This part carries a mower's blade motor and slides up and down with it, keeping it dry. With the motor's mounting face as zero and up as positive, the motor is 48 mm across and 50 high, with a boss of 21.9 mm down to -2 and four M4 threads on a 36 mm circle at 45°; an 8 × 22 × 7 mm shaft seal sits below that boss; steel sleeves, 6 mm outside and 7 long, take the screws' preload from zero down, each with an O-ring of 6 × 1.5 mm; a shield bears at -3 and presses a bellows' sealing bead of 24.5 mm radius up against the cup, and the spinning hub, 14 mm across, starts at -13. The guide's bore is 58 mm at +23 and opens upward at 0.5° a side, with two opposite slots 8.5 mm wide; a ring of 32.7 to 36.3 mm radius, which turns to set the height by its ramps, supports the cup at +63, and it travels 10 mm down and 25 up. Motor torque peaks at 0.3 N m; 30,000 a year.

The cup must slide freely and stay stiff round a warm motor, so it is moulded in glass-filled nylon with walls of 2.5 mm.

Its outside has the same 0.5° draft as the guide. The gap is therefore even along the cup, about 0.28 mm, and stays between about 0.2 and 0.5 mm over the travel.

Two ears at the rim, 8 mm wide, pass the slots and reach a radius of 38 mm, past the ring. Their undersides are round, so they ride over its ramps. They also stop the cup from turning: 0.3 N m is about 5 N on each.

The floor is 3 mm thick. Its holes fit the steel sleeves, so no plastic bears the screws' preload, and counterbores 1.2 mm deep squeeze the O-rings. A collar under the floor holds the seal in a 22 mm bore, which also centres the motor, and ends 2 mm above the hub.

The part in CadQuery (millimetres):

```python
"""Motor cup, upright on the motor's axis. The motor's mounting face, the brief's zero, lies at z = 75."""

import math
import cadquery as cq

WALL = 2.5
DRAFT = 1
CORNER, SMALL_CORNER = 1.5, 1  # radii of the inside corners between walls, and where room is short
CUP_Z, CUP_FLOOR, CUP_R, CUP_SCREW_R, EAR_Z, EAR_W, EAR_R = (72, 146), 3, 28.5, 18, 138, 8, 38
CUP_GROOVE = (9.5, 1.2)
LIMITER = (4.3, 6, 7)


def taper(height, angle=DRAFT):
    return abs(height) * math.tan(math.radians(angle))


def rim(radius, z):
    """Picks the circular edge of this radius at this height."""
    return lambda e: abs(e.radius() - radius) < 0.01 and abs(e.Center().z - z) < 0.01


(low, high), floor, flare = CUP_Z, CUP_Z[0] + CUP_FLOOR, taper(CUP_Z[1] - CUP_Z[0], 0.5)
seat = [
    (5, low - 8),
    (13.2, low - 8),
    (13.4, low),
    (CUP_R - 0.6, low),
    (CUP_R, low + 0.8),
    (CUP_R + flare, high),
    (CUP_R + flare - WALL, high),
    (CUP_R - WALL, floor),
    (11.3, floor),
    (11, floor - 0.6),
    (11, low - 6),
    (5, low - 6),
]  # it takes a DIN 3760 seal
cup = (
    cq.Workplane("XZ")
    .polyline(seat)
    .close()
    .revolve(360, (0, 0), (0, 1))
    .edges("%CIRCLE")
    .filter(rim(13.4, low))
    .fillet(SMALL_CORNER)
    .edges("%CIRCLE")
    .filter(rim(CUP_R - WALL, floor))
    .fillet(CORNER)
    .edges("%CIRCLE")
    .filter(rim(11, low - 6))
    .fillet(0.5)
)

ear = (
    cq.Workplane("XZ", origin=(0, 0.5 - CUP_R, 0))
    .polyline([(-EAR_W / 2, high), (-EAR_W / 2 + 0.1, EAR_Z), (EAR_W / 2 - 0.1, EAR_Z), (EAR_W / 2, high)])
    .close()
    .extrude(EAR_R - CUP_R + 0.5)
    .edges("|Y and <Z")
    .fillet(EAR_W / 2 - 0.2)
)
cup = cup.union(ear).union(ear.mirror("XZ"))

pocket_start, pocket_end = CUP_R + 0.6, EAR_R - 2
pocket = (
    cq.Workplane("XY", origin=(0, (pocket_start + pocket_end) / 2, high))
    .placeSketch(cq.Sketch().rect(3.2, pocket_end - pocket_start).vertices().fillet(1))
    .extrude(EAR_Z + 3 - high, taper=DRAFT)
)
cup = cup.cut(pocket).cut(pocket.mirror("XZ"))

cup = (
    cup.copyWorkplane(cq.Workplane("XY", origin=(0, 0, floor)))
    .polarArray(CUP_SCREW_R, 45, 360, 4)
    .cboreHole(LIMITER[1] + 0.1, CUP_GROOVE[0], CUP_GROOVE[1])
)

result = cup
```
